Owners lift this bin out of a floor robot, empty it and rinse it. It must hold 70 ml of dirt. 100,000 a year.

Heights are from the floor of its pocket; x and y from the robot's centre. The pocket spans x = ±47 and y = -34 to 48. Two spouts, 53 x 8 outside and 6 high, stand at y = -19 (air in, 50 x 5 bore) and y = 38 (air out). Foam gaskets round them, squeezed to 2.7, carry the bin. A 1.6 mm cover ends at 34.3; its two latches, 8 wide at y = 7, hook 11.1 below the bin's rim. A filter frame 2 thick, 28.3 high and 84.6 wide at the top stands at y = 27. A thin rubber flap with 3 mm holes at x = -20, 0 and 20, y = -26.5, closes the inlet. The gaskets push up with 6 N.

Air comes in through the floor, so dirt would fall straight back out of a plain box. The inlet therefore continues as a chimney 22 mm high, with the flap on top. Dirt collects round it, up to that height: about 84 x 57 x 20 mm less the chimney and two closed cells in front of it, or 80 ml.

The bin is 88 x 80 mm at its rim and 30 mm high, which fills the height between gaskets and cover. PP with 1.6 mm walls stands washing and knocks, and the box comes straight out of its mould.

At its foot the chimney widens into a socket that passes the spout with 0.4 mm all round. The two sockets are not symmetrical about the bin: turned round, they miss the spouts by 5 mm, so it cannot go in backwards.

Three 3.4 mm pegs hold the stretched flap. Guides on floor and walls take the filter frame, and a lug on each side gives the cover's latches an edge.

CAD program (CadQuery, mm):

```python
"""Dust bin. Air rises through the chimney, drops its dirt, passes the filter and leaves through the floor. The spouts let it in one way round only.
Here z = 0 is the bin's underside, 2.7 above the pocket's floor; x and y are from the robot's centre."""

import math
import cadquery as cq

DRAFT, RIB_DRAFT = 1, 0.6
THIN = 1.6
SLOT = (50, 5)
INLET_Y = -19
OUTLET_Y = 38
BIN_W, BIN_YS, BIN_H, BIN_CORNERS, BAFFLE_H, SOCKET_GAP, SOCKET_H = 88, (-33, 47), 30, (5, 14), 22, 1.9, 3.8
BIN_MID = sum(BIN_YS) / 2
LUG = (0.7, 11)
LATCH_W = 8
FLAP_PEGS = ((-20, -26.5), (0, -26.5), (20, -26.5))
FLAP_PEG_D = 3.4
FILTER_Y = 27
FILTER_T = 2


def lean(height, angle=DRAFT):
    return abs(height) * math.tan(math.radians(angle))


def duct(grow, z0, z1, angle=DRAFT):
    """The suction slot's outline, wider all round by grow."""
    return (
        cq.Workplane(origin=(0, 0, z0))
        .slot2D(SLOT[0] + 2 * grow, SLOT[1] + 2 * grow)
        .extrude(z1 - z0, taper=angle)
    )


def bin_outline(grow):
    """The bin at its rim, larger all round by grow."""
    return (
        cq.Sketch()
        .rect(BIN_W + 2 * grow, BIN_YS[1] - BIN_YS[0] + 2 * grow)
        .vertices("<Y")
        .fillet(BIN_CORNERS[0] + grow)
        .reset()
        .vertices(">Y")
        .fillet(BIN_CORNERS[1] + grow)
        .reset()
    )


def chimney(grow, foot):
    """The way up through the bin's floor, wider by grow: a socket for the spout, and then no wider than the slot."""
    socket = duct(SOCKET_GAP + grow, foot, SOCKET_H + grow)
    shaft = duct(grow + lean(BAFFLE_H - SOCKET_H, RIB_DRAFT), SOCKET_H, BAFFLE_H, RIB_DRAFT)
    return socket.union(shaft).translate((0, INLET_Y, 0))


side = BIN_W / 2
rim = cq.Workplane(origin=(0, BIN_MID, BIN_H))
floor = cq.Workplane(origin=(0, 0, THIN))
filter_foot = cq.Workplane(origin=(0, FILTER_Y, THIN))

box = rim.placeSketch(bin_outline(0)).extrude(-BIN_H, taper=DRAFT)

# lugs for the cover's latches
lugs = (
    cq.Workplane(origin=(0, BIN_MID, BIN_H))
    .rect(BIN_W + 2 * LUG[0], LATCH_W + 4)
    .extrude(-LUG[1], taper=RIB_DRAFT)
)
cavity = (
    cq.Workplane(origin=(0, BIN_MID, BIN_H))
    .placeSketch(bin_outline(-THIN))
    .extrude(THIN - BIN_H, taper=DRAFT)
)
box = box.union(lugs).cut(cavity).union(chimney(THIN, THIN))

# each on a rib from the chimney to the wall
rib_h = BAFFLE_H - THIN
rib_lean = lean(rib_h, RIB_DRAFT)
ribs = (
    floor.pushPoints(FLAP_PEGS)
    .rect(1.2 + 2 * rib_lean, 11 + 2 * rib_lean)
    .extrude(rib_h, taper=RIB_DRAFT)
)
peg_h = BAFFLE_H + 2 - THIN
pegs = (
    cq.Workplane(origin=(0, 0, THIN))
    .pushPoints(FLAP_PEGS)
    .circle(FLAP_PEG_D / 2 + lean(peg_h, RIB_DRAFT))
    .extrude(peg_h, taper=RIB_DRAFT)
)
box = box.union(ribs).union(pegs).cut(chimney(0, 0))

box = box.cut(duct(SOCKET_GAP, 0, THIN, 0).translate((0, OUTLET_Y, 0)))

# guides for the filter
sills = (
    filter_foot.rarray(1, FILTER_T + 1.6, 1, 2)
    .rect(BIN_W - 3, 1.4)
    .extrude(2, taper=RIB_DRAFT)
)
posts = (
    cq.Workplane(origin=(0, FILTER_Y, THIN))
    .rarray(2 * (side - 2.6), FILTER_T + 1.6, 2, 2)
    .rect(3.4, 1.4)
    .extrude(BIN_H - 4 - THIN, taper=RIB_DRAFT)
)
result = box.union(sills).union(posts)
```
